Four of these carry the hoop round an underwater vehicle's propeller; 80 a year. Datum: axis of the fixing screw, x forward; radii from the propeller's axis.
- Housing: a slot 8.6 wide along the vehicle, its floor at radius 28, from x = -33, where the housing tapers away, to x = 11, rounded at the front end. An M4 thread, 7.1 deep, in the floor at x = 0, for a screw that reaches 6 in.
- Hoop: weldable aluminium, inner radius 111, from x = -71 to x = -51.
- Propeller: radius 100, its blade tips reaching forward to x = -63. They can bend 4 mm further forward.
- Load: 350 N inward on the hoop, when the tail is set down on deck.
- The struts stand in the water flowing to the propeller. Salt water.

The strut must lean aft, from a slot in front of the propeller to a hoop round it. A flat plate does that without a bend, edge-on to the flow. I cut it by laser from 8 mm 6061-T6, which welds to the hoop and fits the 8.6 slot with 0.6 to spare.

The foot lies on the slot's floor from x = -30 to 6. Its toe is 6 high with a 4.5 hole for the screw. From there the plate tapers to 12 wide at the hoop, overlapping it by 9 for the weld. Its rear edge passes about 7 mm ahead of the blade tips, more than they bend.

With 350 N on the hoop, the foot levers about its heel and pulls the screw with roughly 360 N, which an M4 takes easily. In the water flowing to the propeller, a square edge 8 mm wide would drag and throw a broad wake into the blades, and paint would be thin on its corners. So I round both long edges to a radius of 3 before welding, from the housing to 10 mm short of the hoop, which leaves a flat only 2 mm wide along each. The foot stays square to bear on the slot's floor, and the last 10 mm for the weld; there a file just breaks the corners, so that paint holds.

Anodising and paint follow the welding.

The part in CadQuery (millimetres):

```python
"""Guard strut.

x = 0 is the screw's axis, y = 0 the slot's floor at radius 28; z runs through the thickness, with the screw at z = 4.
STRUT lists its corners as (x + 113, radius from the propeller's axis).
"""

import math
import cadquery as cq

CLEARANCE = {3: 3.4, 4: 4.5, 5: 5.5, 6: 6.6}  # ISO 273 medium

GUARD_R = 111
STRUT_T = 8
STRUT_FOOT_R = 28
STRUT_TOE = 6
STRUT_SCREW_X = 113
STRUT_TIP_R = math.sqrt(GUARD_R**2 - (STRUT_T / 2) ** 2)
STRUT = [(83, STRUT_FOOT_R), (119, STRUT_FOOT_R), (119, STRUT_FOOT_R + STRUT_TOE), (107, STRUT_FOOT_R + STRUT_TOE), (65, STRUT_TIP_R), (53, STRUT_TIP_R)]
ROUND_R = 3
ROUND_FROM = (29, 36.5)  # the rear and the front edge leave the housing at these radii
ROUND_TO = GUARD_R - 10  # the rest stays square for the weld


def strut_flat():
    return cq.Workplane("XY").polyline([(x - STRUT_SCREW_X, r - STRUT_FOOT_R) for x, r in STRUT]).close()


def on_edge(start, end, r):
    """The point at this radius on a long edge."""
    return start[0] + (end[0] - start[0]) * (r - start[1]) / (end[1] - start[1]), r


def middle_flat():
    """The stretch of the plate whose long edges are rounded."""
    rear, front = (STRUT[0], STRUT[5]), (STRUT[3], STRUT[4])
    corners = [on_edge(*rear, ROUND_FROM[0]), on_edge(*front, ROUND_FROM[1]), on_edge(*front, ROUND_TO), on_edge(*rear, ROUND_TO)]
    return cq.Workplane("XY").polyline([(x - STRUT_SCREW_X, r - STRUT_FOOT_R) for x, r in corners]).close()


middle = middle_flat().extrude(STRUT_T)
rounded = middle.edges().sort(lambda e: e.Length())[-4:].fillet(ROUND_R)

screw_hole = (
    cq.Workplane("XZ", origin=(0, STRUT_TOE, STRUT_T / 2))
    .circle(CLEARANCE[4] / 2)
    .extrude(STRUT_TOE + 1)
)

strut = (
    strut_flat()
    .extrude(STRUT_T)
    .cut(middle)  # the rounded stretch takes its place
    .union(rounded)
    .cut(screw_hole)
)

result = strut
```
